The angler's thumb sets the drag of a saltwater reel with this piece. Datum: pivot axis; z = 0 at the frame's seam, outward; mm.

- Pivot ring: Ø27 journal, z 23.7–27.5; below it a Ø28 notched band.
- Needle cage: Ø21, z 27–29.
- Cam: base Ø24.6 with flats 21.4 apart, z 29–30.8; the piece turns it.
- Preset knob, at its lowest: Ø25.4 skirt from z 34.2; Ø27 above z 38.2.
- Detent: pin Ø2.6 × 14 with an 8.7 long spring behind it, nose on the band at z 22; a Ø1.5 × 6 cross pin retains it.
- Side plate: z 14 out to R27, sloping at 45° to z 7; its central face, z 19.5, reaches R16.
- Stops: Ø8.6 posts, z 7–16, at R38.6, 151° apart.

Thumb force is 40 N at R45, through 125°. Wet hands, salt, knocks. 3,000 yearly.

A thumb lever that is knocked about wants rounded, solid metal. I forge it in 6061-T6 with 3° of draft, mill the fits afterwards, and tumble and anodise it. Forging saves cutting the curved blade from a block.

The hub is 32 mm across, from z 24 to 37.4. From below it has a 27.1 mm bore for the ring and 21.3 mm round the needle cage. From above, a socket with two flats takes the cam with 0.05 mm of play, and a 26.2 mm bore clears the knob.

The blade reaches 50.5 mm and narrows from about 10 to 7.5 mm. It dips to about z 12 near R38, low enough to meet the stop posts and still clear the plate.

The detent hole is 2.7 mm wide and slants by 10°. It is drilled from across the axis, and the slant carries the drill's holder below the hub. A 1.5 mm hole crosses it for the retaining pin.

The model, in CadQuery:

```python
"""Lever."""

import math

import cadquery as cq

PIVOT_TOP = 26
FREE = 78
FULL = -47
STRIKE = -7
HUB_R = 16
HUB_Z = 24
HUB_TOP = 37.4
LEVER_R = 50.5
RING_R = 14
RING_JOURNAL = 13.5
RING_TOP = 27.5
NOTCHES = [(2.381, 0.17, [FREE - 7.5 * k for k in range(11)] + [FULL + 7.5 * k for k in range(5)]), (3.175, 0.45, [STRIKE])]  # diameter, depth, lever angles
DETENT_D = 2.6
DETENT_NOSE = 1.1
DETENT_END = 22.7
DETENT_Z, DETENT_TILT = 22, 10  # the hole stays 1.5 d inside the blade, and slants so that its drill clears the hub
DETENT = cq.Location((0, RING_R - NOTCHES[0][1] + DETENT_NOSE, DETENT_Z), (1, 0, 0), DETENT_TILT - 90) * cq.Location((0, 0, -DETENT_NOSE))
KEEPER = (1.55, 22.9)
KEEPER_Z = 19.4
CAM_Z = PIVOT_TOP + 3
CAM_BASE = 1.8
CAM_END = 12.3
CAM_FLATS = 21.4


def outline(points):
    """A sketch through corners (x, y) or (x, y, radius)."""
    corners = [p[:2] for p in points]
    s = cq.Sketch().polygon(corners + corners[:1])
    for x, y, r in (p for p in points if len(p) == 3):
        s = s.reset().vertices(cq.selectors.NearestToPointSelector((x, y, 0))).fillet(r)
    return s.reset()


def hole(d, z0, z1, at=(0, 0)):
    return cq.Workplane(origin=(*at, z0)).circle(d / 2).extrude(z1 - z0)


def lever_forging():
    side = outline([(8, HUB_Z + 2.5), (18.4, HUB_Z + 2.5), (18.4, 18.4, 2.4), (27.5, 18, 6), (36.5, 11.3, 6), (45, 13.8, 9), (LEVER_R, 19, 4), (LEVER_R, 27, 2.6), (33, 31, 50), (8, HUB_TOP + 0.8)])
    # 3 degrees of draft over 6 mm, with the inner corner kept sharp
    rim = next(iter(side)).outerWire()
    drafted = cq.Sketch().face(rim.offset2D(-6 * math.tan(math.radians(3)), "intersection")[0])
    # the blade thins towards its end
    flank = cq.Workplane("XY").polyline([(-1, 0), (5.6, 0), (5.6 - 0.036 * 60, 60), (-1, 60)]).close().extrude(50)
    blade = (
        cq.Workplane("YZ")
        .placeSketch(side, drafted.moved(cq.Location((0, 0, 6))))
        .loft()
        .intersect(flank)
        .faces(">X")
        .edges()
        .filter(lambda e: e.Center().y > 15)
        .fillet(1.8)
        .mirror("YZ", union=True)
    )
    profile = outline([(0, HUB_Z), (HUB_R, HUB_Z), (HUB_R, HUB_TOP - 4.5, 6), (13.4, HUB_TOP + 1), (0, HUB_TOP + 1)])
    hub = cq.Workplane("XZ").placeSketch(profile).revolve(360, (0, 0, 0), (0, 1, 0))
    # the seam between blade and hub
    seam = cq.selectors.BoxSelector((-8, 11, HUB_Z + 1), (8, HUB_R + 1, HUB_TOP + 0.6), boundingbox=True)
    return blade.union(hub).edges(seam).fillet(2)


def cam_pocket(play):
    height = HUB_TOP - CAM_Z + 0.1
    plane = cq.Workplane(origin=(0, 0, CAM_Z - 0.1))
    flats = plane.rect(40, CAM_FLATS + 2 * play).extrude(height)
    return plane.circle(CAM_END + play).extrude(height).intersect(flats)


result = (
    lever_forging()
    .cut(hole(40, HUB_TOP, HUB_TOP + 2))
    .cut(hole(26.2, CAM_Z + CAM_BASE, HUB_TOP))
    .cut(cam_pocket(0.05))
    .cut(hole(2 * RING_JOURNAL + 0.1, HUB_Z, RING_TOP + 0.1))
    .cut(hole(21.3, RING_TOP, CAM_Z))
    .cut(cq.Workplane(cq.Plane(DETENT)).circle(DETENT_D / 2 + 0.05).extrude(DETENT_END))
    .cut(hole(1.5, KEEPER_Z - 2, KEEPER_Z + 6.3, KEEPER))
)
```
